A patrol robot's battery, 300 mm across the robot, 190 mm along it and 150 mm high, weighs 8.2 kg and must slide in from the right and stay put. Design what it rests on. Take the middle of the pack's underside as datum: two steel frame tubes, 20 mm wide, run lengthwise under it at 50 mm to either side. Bulkheads stand 111 mm before and behind the datum, and a floor cover lies 21.5 mm below it. A clamp at the right end is held by two M5 screws, 35 mm to either side of the middle and 11 mm below the datum. Guides on the frame, 0.5 mm over the pack, keep it from jumping out. A knock on the robot's bumper throws the pack fore or aft with 72 N, and a shove throws it sideways with about 30 N. Spray may get in. 100 a year.

The pack needs a floor, guidance on the way in and a stop at the end. One blank of 1.5 mm steel, laser-cut and bent, gives all three, and steel can be welded straight to the frame tubes and coated with them.

Lips 18 mm high stand along both long sides, 0.5 mm clear of the pack, and take the 72 N. Near the right end they flare outward by 6 mm over 14 mm, so that a heavy pack finds its way in without being aimed. A tab 100 mm wide and 18 mm high stops it at the far end.

At the entry the sheet turns down instead of up, which leaves the way free. This flange has two 6.4 mm holes for M5 press nuts. Three large windows lighten the floor; the strips between them, from 30 to 68 mm off the middle, lie over the tubes, where the weight goes down.

CAD program (build123d, mm):

```python
"""Battery tray. The pack slides in between flared lips, up to a tab; a flange at the entry, on the robot's right (-x), takes the clamp. z = 0 is the pack's underside."""

import math
from build123d import *

THIN = 1.5
BATTERY = (300, 190, 150)
TRAY_LIP = 18
TRAY_FLARE = (14, 6)
CLAMP_SCREWS = [(35, -11), (-35, -11)]
X = Vector(1, 0, 0)
Z = Vector(0, 0, 1)
SIDES = (1, -1)


def moved_in(corners, inset, closed=True):
    """The corners of a path moved to its left by inset, with the radii that go with them."""
    at, out = [Vector(c[:2]) for c in corners], []
    for k, c in enumerate(corners):
        before = (at[k] - at[k - 1] if closed or k else at[1] - at[0]).normalized()
        after = (at[(k + 1) % len(at)] - at[k]).normalized() if closed or k < len(at) - 1 else before
        point = at[k] + Z.cross(before + after) * (inset / (1 + before.dot(after)))
        radius = [r - math.copysign(1, before.cross(after).Z) * inset for r in c[2:]]
        out.append((point.X, point.Y, *(r for r in radius if r > 0.2)))
    return out


def outline(corners, inset=0):
    """A face from corners (u, v) or (u, v, radius), moved in by inset."""
    turn = sum(a[0] * b[1] - b[0] * a[1] for a, b in zip(corners, [*corners[1:], corners[0]]))
    corners = moved_in(corners[::1 if turn > 0 else -1], inset)
    with BuildSketch() as s:
        Polygon(*[c[:2] for c in corners], align=None)
        for u, v, r in (c for c in corners if len(c) > 2):
            fillet(s.vertices().sort_by_distance((u, v, 0))[0], r)
    return s.sketch


def pairs(x, *ys):
    return [(s * x, y) for y in ys for s in SIDES]


def bore(at, way, d, length, mode=Mode.SUBTRACT):
    """A round hole or boss in the piece being built, from at along way."""
    add(Solid.make_cylinder(d / 2, length, Plane(at, z_dir=way)), mode=mode)


def sheet_section(path, thickness):
    """Section of bent sheet: path is one face, and the metal lies to its left."""
    return outline([*path, *moved_in(path, thickness, closed=False)[::-1]])


x, y, (run, flare) = BATTERY[0] / 2, BATTERY[1] / 2 + 0.5 + THIN, TRAY_FLARE
lip = 2 * run - x  # where the lips begin
with BuildPart() as p:
    with BuildSketch(Plane.YZ.offset(lip)):
        add(sheet_section([(-y, TRAY_LIP), (-y, -THIN, 2 * THIN), (y, -THIN, 2 * THIN), (y, TRAY_LIP)], THIN))
    extrude(amount=x - run - lip)
    with BuildSketch(Plane.XY.offset(2 * THIN)):
        for s in SIDES:
            add(sheet_section([(lip, s * y), (lip - 6, s * y, 2 * THIN), (lip - 6 - run, s * (y + flare))][::s], THIN))
    extrude(amount=TRAY_LIP - 2 * THIN)
    with BuildSketch(Plane.XZ):
        add(sheet_section([(-x - THIN, -TRAY_LIP), (-x - THIN, 0, 2 * THIN), (x, 0, THIN), (x, TRAY_LIP)][::-1], THIN))
    extrude(amount=50, both=True)
    with BuildSketch():
        RectangleRounded(60, 100, 12)
        with Locations(*pairs(90, 0)):
            RectangleRounded(44, 150, 12)
    extrude(amount=-THIN, mode=Mode.SUBTRACT)
    for v, z in CLAMP_SCREWS:
        bore((-x, v, z), -X, 6.4, THIN)

result = p.part
```
